Motor current has to pass between the shell of a mop robot and a drive unit that swivels endlessly beneath it. This sprung contact does it, once for each pole: one runs on a flat silvered ring at 7.6 mm from the swivel axis, the other on the flat 6 mm head of a pin on that axis.

In both places the contact is screwed to a plastic boss 22 mm from the running point. The boss is 5.2 mm across and its face lies 0.95 mm above the running surface. The screw is 2.6 mm, and a 1.5 mm peg stands 5 mm behind it. A 22-gauge lead is soldered on behind the peg. The current is 0.85 A, with 2.7 A for up to two seconds. Turning is slow and frequent, the air is damp, and the track is greased. That makes 200,000 a year.

A flat spring can be mount, conductor and wiper in one. Phosphor bronze conducts well and keeps its spring, and at this number a progressive die stamps and bends it from 0.4 mm strip. Silver plating keeps the contact good in damp air.

The foot is 6 mm wide. Screw and peg hold it in line, and an 11 mm tail has a hole for the lead. The arm narrows to 3.2 mm and runs 18 mm, 3° downward, which makes up the 0.95 mm. An upturned tip lets it glide both ways.

A slit parts the arm into two 1.2 mm fingers, so one still carries current when the other rides over dirt.

Before fitting, the root is bent 5° further. That is 1.6 mm at the tip, which gives about 3 × 110,000 × 0.0128 × 1.6/19³ = 1 N, half on each finger. Where the slit begins, the stress is about 1 × 15/0.064 = 230 MPa, within reach of hard spring strip.

CAD program (build123d, mm):

```python
"""Contact spring."""

from build123d import *

CONTACT_T, CONTACT_W, CONTACT_FOOT_W, CONTACT_TAIL, CONTACT_HEEL = 0.4, 3.2, 6, 11, 3
CONTACT_ROOT, CONTACT_ARM, CONTACT_TIP, CONTACT_PEG, CONTACT_TAG = 4, 18, 2, 5, 9
CONTACT_SLIT, CONTACT_SLIT_X = 0.8, 7  # parts the arm into two fingers
CONTACT_HOLE, CONTACT_PEG_HOLE, CONTACT_TAG_HOLE = 2.7, 1.6, 1.2
CONTACT_BENDS = (3, 45)
CONTACT_BEND_R = 1
CONTACT_Y = 22
ABOVE = (Align.CENTER, Align.CENTER, Align.MIN)


def rounds(spots, z0, z1, d, mode=Mode.ADD):
    """Plain pins, or with Mode.SUBTRACT pin holes."""
    with Locations([(x, y, min(z0, z1)) for x, y in spots]):
        return Cylinder(d / 2, abs(z1 - z0), align=ABOVE, mode=mode)


def slab(x0, x1, y0, y1, z0, z1, mode=Mode.ADD):
    with Locations(((x0 + x1) / 2, (y0 + y1) / 2, (z0 + z1) / 2)):
        return Box(abs(x1 - x0), abs(y1 - y0), abs(z1 - z0), mode=mode)


down, up = CONTACT_BENDS
with BuildPart() as contact:
    with BuildSketch(Plane.XZ):
        with BuildLine():
            foot = Line((-CONTACT_TAIL, CONTACT_T / 2), (CONTACT_ROOT, CONTACT_T / 2))
            root = JernArc(foot @ 1, foot % 1, CONTACT_BEND_R + CONTACT_T / 2, -down)
            arm = PolarLine(root @ 1, CONTACT_ARM, -down)
            knee = JernArc(arm @ 1, arm % 1, CONTACT_BEND_R + CONTACT_T / 2, up)
            PolarLine(knee @ 1, CONTACT_TIP, up - down)
        trace(line_width=CONTACT_T)
    extrude(amount=CONTACT_FOOT_W / 2, both=True)
    for side in (1, -1):
        slab(CONTACT_HEEL, 2 * CONTACT_Y, side * CONTACT_W / 2, side * CONTACT_FOOT_W, -5, 5, Mode.SUBTRACT)
    slab(CONTACT_SLIT_X, 2 * CONTACT_Y, -CONTACT_SLIT / 2, CONTACT_SLIT / 2, -5, 5, Mode.SUBTRACT)
    for x, d in ((0, CONTACT_HOLE), (-CONTACT_PEG, CONTACT_PEG_HOLE), (-CONTACT_TAG, CONTACT_TAG_HOLE)):
        rounds([(x, 0)], 0, CONTACT_T, d, Mode.SUBTRACT)

result = contact.part
```
